Toothed wheel for a toy cart running on two racks. The same piece has to serve left and right, and both wheels of an axle must have their teeth in line.

Rack: module 1, 25 degree pressure angle, 5 mm wide, inner face 15 mm from the cart's centreline. Its teeth rise 1.3 mm above the pitch line and its gaps go 1.3 mm below. The axle runs 5 mm above the pitch line.

Axle: 2 mm steel wire ending 19.5 mm from the centreline. Its last 5 mm has a flat 0.6 mm from the axis, on the same side at both ends. The cart's wall ends at 12 mm, and the wheel should run 0.4 mm clear of it.

Loads are 35 N down from a child's push and 1 N along the track. The wheel is pressed on, may be pulled off for rebuilding, and runs dry. Volume: 80,000 a year.

An axle 5 mm over a module 1 pitch line fixes ten teeth. The tips reach 6 mm radius, about 0.3 mm short of the rack's roots. The roots are cut to 3.5 mm, 0.2 mm clear of the rack's tips. The teeth are 6 mm wide, so they still cover the 5 mm rack when the wheel moves 1 mm inwards.

The bore is blind. Its floor lies 4.5 mm in from the back face, so the wheel stops on the axle's end with that face in line with the rack. The last 3.5 mm grips, at 1.92 mm, with a matching flat. A short ramp turns the axle to it. The flat stands square to a tooth, which makes the wheel symmetrical about it and lets one piece fit both sides.

A 4.5 mm hub, 2.6 mm long, keeps the 0.4 mm to the wall. The wheel is moulded in PA6, tough enough for the push. The gate sits in a 0.8 mm deep eye on the outer face, where its stub does not stand out.

CAD program (FreeCAD, mm):

```python
"""Wheel. z = 0 is its back face, 15 mm from the cart's centreline; z runs outwards, so the hub lies below zero."""

import math
import FreeCAD as App
import Part
from FreeCAD import Vector

RACK_MODULE = 1
RACK_ANGLE = 25  # pressure angle of racks and wheels
GAUGE = 30  # clear between the two racks
CART_WIDTH = 24
SHAFT = 2
LEAD_IN = 0.3
SIDE_PLAY = 0.4  # between each hub and its side plate
AXLE_LENGTH = 39
AXLE_FLAT = 0.6
AXLE_BORE = 1.92
PILOT_BORE = 2.1
BACKLASH = 0.1
WHEEL_TEETH, WHEEL_WIDTH, WHEEL_ROOT = 10, 6, 1.5
WHEEL_RING, WHEEL_RING_HEIGHT, WHEEL_EYE, WHEEL_EYE_DEPTH = 5, 0.3, 2, 0.8
HUB, WHEEL_GRIP = 4.5, 3.5
WHEEL_HUB_LENGTH = (GAUGE - CART_WIDTH) / 2 - SIDE_PLAY
RIB_DRAFT = 0.5


def involute_outline(module, teeth, angle, dedendum):
    """One tooth stands on +x; the flanks are radial below the base circle."""
    pitch, a = module * teeth / 2, math.radians(angle)
    base, tip, root = pitch * math.cos(a), pitch + module, pitch - dedendum
    start = max(base, root)

    def at(r, side, middle):
        roll = math.acos(min(base / r, 1))
        turn = middle + side * ((math.pi * module / 2 - BACKLASH) / (2 * pitch) + math.tan(a) - a - math.tan(roll) + roll)
        return Vector(r * math.cos(turn), r * math.sin(turn), 0)

    def flank(side, middle):
        edges = []
        if root < start:
            edges.append(Part.makeLine(at(root, side, middle), at(start, side, middle)))
        curve = Part.BSplineCurve()
        curve.interpolate([at(r, side, middle) for r in radii])
        edges.append(curve.toShape())
        return edges

    radii = [start + (tip - start) * (k / 5) ** 1.5 for k in range(6)]
    edges = []
    for k in range(teeth):
        middle, following = 2 * math.pi * k / teeth, 2 * math.pi * (k + 1) / teeth
        edges += flank(-1, middle)
        edges.append(Part.Arc(at(tip, -1, middle), at(tip, 0, middle), at(tip, 1, middle)).toShape())
        edges += reversed(flank(1, middle))
        edges.append(Part.Arc(at(root, 1, middle), at(root, 0, (middle + following) / 2), at(root, -1, following)).toShape())
    return Part.Face(Part.Wire(edges))


def polygon_xz(points):
    corners = [Vector(x, 0, z) for x, z in points]
    return Part.Face(Part.makePolygon(corners + corners[:1]))


def press_bore(bore, mouth, start, stop, end=None):
    """The shaft goes in at the mouth, by a lead-in and a pilot, and is gripped from start to stop. There the bore is blind, or runs on clear to its end."""
    grip, pilot, slope = bore / 2, PILOT_BORE / 2, math.tan(math.radians(RIB_DRAFT))
    wide = pilot + (start - mouth) * slope
    way_in = [(wide + LEAD_IN, mouth), (wide, mouth + LEAD_IN), (pilot, start - LEAD_IN)]
    way_out = [(0, stop)] if end is None else [(pilot, stop), (pilot + (end - stop) * slope, end), (0, end)]
    profile = polygon_xz([(0, mouth), *way_in, (grip, start), (grip, stop), *way_out])
    return profile.revolve(Vector(0, 0, 0), Vector(0, 0, 1), 360)


def make_wheel():
    """Pressed on until the axle's end meets the floor of its bore. The bore's flat stands square to a tooth, so that one wheel serves both sides."""
    floor, face = (AXLE_LENGTH - GAUGE) / 2, WHEEL_WIDTH + WHEEL_RING_HEIGHT
    flat, start = AXLE_FLAT - (SHAFT - AXLE_BORE) / 2, floor - WHEEL_GRIP

    wheel = involute_outline(RACK_MODULE, WHEEL_TEETH, RACK_ANGLE, WHEEL_ROOT).extrude(Vector(0, 0, WHEEL_WIDTH))
    root = RACK_MODULE * WHEEL_TEETH / 2 - WHEEL_ROOT
    root_edges = [
        e for e in wheel.Edges
        if abs(e.CenterOfMass.z - WHEEL_WIDTH / 2) < 0.001
        and math.hypot(e.CenterOfMass.x, e.CenterOfMass.y) < root + 0.001
    ]
    wheel = wheel.makeFillet(0.3 * RACK_MODULE, root_edges)

    ring = Part.makeCylinder(WHEEL_RING / 2, face)
    hub = Part.makeCylinder(HUB / 2, WHEEL_HUB_LENGTH, Vector(0, 0, -WHEEL_HUB_LENGTH))  # runs against the side plate
    wheel = wheel.multiFuse([ring, hub]).removeSplitter()
    wheel = wheel.cut(press_bore(AXLE_BORE, -WHEEL_HUB_LENGTH, start, floor))

    # the flat, with a ramp that turns the axle to it
    key = polygon_xz([(PILOT_BORE / 2 + 0.1, start - 1), (HUB / 3, start - 1), (HUB / 3, floor), (flat, floor), (flat, start)])
    key.translate(Vector(0, -PILOT_BORE / 2, 0))
    wheel = wheel.fuse(key.extrude(Vector(0, PILOT_BORE, 0))).removeSplitter()

    eye = Part.makeCylinder(WHEEL_EYE / 2, WHEEL_EYE_DEPTH, Vector(0, 0, face - WHEEL_EYE_DEPTH))
    return wheel.cut(eye)


result = make_wheel()
Part.show(result)
```
